We need a support under the tracks on which loaded pallets roll out of a laser cutter. Each track is a flat steel bar, 75 wide and 12 thick, welded by one long edge to the upright wall of a steel box beam. Supports sit every 800 mm along it.

Take the corner between beam wall and track underside as datum. The roller presses 65 mm out from the wall. A loaded pallet weighs 900 kg on six rollers; if the track is uneven four carry it, so allow 2.2 kN on one. Nothing may stand out past the track's inner edge, 75 mm from the wall, where the roller flanges run. Under the lower track only 62 mm of beam wall is left, and the last 10 mm of that is the beam's rounded corner.

Indoors, with dust. 3200 a year.

The roller's load tries to fold the track down about its weld: 2.2 kN x 65 mm = 143 N m. The support has to stiffen that corner and lead the load down the wall.

A piece of 50 x 50 x 5 equal angle in S235 does this with one saw cut at each end and no bending. One leg lies under the track, the other on the beam, and both are welded. The 50 mm leg stops 25 mm short of the track's inner edge, clear of the flanges, and the other fits the 52 mm of flat wall with 2 mm to spare.

At 80 mm long, track and leg welded together act as a plate 17 mm thick. Just outside the upright leg the moment is 2.2 kN x 60 mm = 132 N m, which gives about 34 MPa over those 80 mm. The angle alone would be overloaded, so the weld to the track matters.

CAD program (FreeCAD, mm):

```python
"""Track bracket.

The origin is the corner of beam wall and track underside, halfway along the piece;
x runs out under the track, y down the wall and z along the track.
"""

import FreeCAD as App
import Part
from FreeCAD import Vector

BRACKET = (50, 5, 80)  # equal angle: leg, wall, length


leg, wall, length = BRACKET
corners = [(0, 0), (leg, 0), (leg, wall), (wall, wall), (wall, leg), (0, leg)]
points = [Vector(x, y, -length / 2) for x, y in corners]
bracket = Part.Face(Part.makePolygon(points + points[:1])).extrude(Vector(0, 0, length))

result = bracket
Part.show(result)
```
